The visible rod of a care-bed actuator carries 8,000 N of push and 1,500 N of pull from a plastic nut to the front eye, and slides through a 25.2 mm guide bush and a wiper for a 25 mm rod. From its rear end, the nut enters with a plain 20.2 mm pilot 9 mm long and then an M20x1 thread to 54 mm, while the eye's M20x1 stud, 15 mm long, enters from the front and seats 281.5 mm away; nut and eye must keep their angle to each other. The lead screw, with an 18.5 mm collar on its tip, runs up inside it, and the outside is wiped with cleaning agents; 20,000 a year.

The wiper fixes the outside at 25 mm, and the collar inside needs more than 18.5 mm. Standard 25 × 3 mm tube has a 19 mm bore, which clears the collar and is also the tapping size for M20x1. The rod is therefore cut from tube, with no deep drilling. Stainless 304 stands wiping without a coating that could flake, and it is polished for the seal.

The rear is threaded to 58 mm, behind a 20.3 mm socket 11 mm long that centres the nut's pilot. The front thread is 19 mm deep for the 15 mm stud.

Two opposite 4 mm holes, 5 mm from the rear end, take pins that lock the nut at the right angle. This is the weakest section: 8,000 N on 148 mm² gives 54 MPa, which is low for this steel. Small 0.3 mm chamfers on the outer edges protect the wiper.

The part in build123d (millimetres):

```python
"""Rod."""

from math import radians, tan
from build123d import *

RIB_DRAFT = 0.5
TUBE_X = 112
TRIP = 3.5
CLIP_Z = 3.8
CLIP_T = 1.2
ROD_D = 25
ROD_END = 456
ROD_IN = -45
ROD_BORE = 19
ROD_THREAD = 20
STUD_L = 15
NUT_HEAD = 16
NUT_L = 70
SOCKET_D, SOCKET_L, ROD_PIN_D, ROD_PIN_L, ROD_PIN_R, ROD_PIN_Z = 20.3, 11, 4, 4, 8.2, 5
NUT_X = TUBE_X + CLIP_Z + CLIP_T - TRIP - ROD_IN
ROD_X = NUT_X + NUT_HEAD
ROD_L, ROD_TAPPED = ROD_END - ROD_X, (NUT_L - NUT_HEAD + 4, STUD_L + 4)


def turned(*outline):
    """A body of revolution about Z from (diameter, z) corners."""
    with BuildPart() as body:
        with BuildSketch(Plane.XZ):
            Polygon(*[(d / 2, z) for d, z in outline], align=None)
        revolve(axis=Axis.Z)
    return body.part


def sleeve(bore, d, length):
    return turned((bore, 0), (d, 0), (d, length), (bore, length))


def post(x, y, d, tip, root, draft=RIB_DRAFT):
    """A drafted round; its diameter holds at its tip."""
    return Pos(x, y) * turned((0, tip), (d, tip), (d + 2 * abs(root - tip) * tan(radians(draft)), root), (0, root))


ROD_PINS = [Pos(Z=ROD_PIN_Z) * Rot(X=a) * Pos(Z=ROD_PIN_R) for a in (90, -90)]


def rod_pin_holes():
    return [place * post(0, 0, ROD_PIN_D, 0, 2 * ROD_PIN_L, 0) for place in ROD_PINS]


with BuildPart() as rod:
    add(sleeve(ROD_BORE, ROD_D, ROD_L))
    chamfer(rod.edges().filter_by(GeomType.CIRCLE).group_by(SortBy.RADIUS)[-1], 0.3)
    add([post(0, 0, ROD_THREAD, 0, ROD_TAPPED[0], 0), post(0, 0, ROD_THREAD, ROD_L - ROD_TAPPED[1], ROD_L, 0)], mode=Mode.SUBTRACT)
    add([post(0, 0, SOCKET_D, 0, SOCKET_L, 0), *rod_pin_holes()], mode=Mode.SUBTRACT)

result = rod.part
```
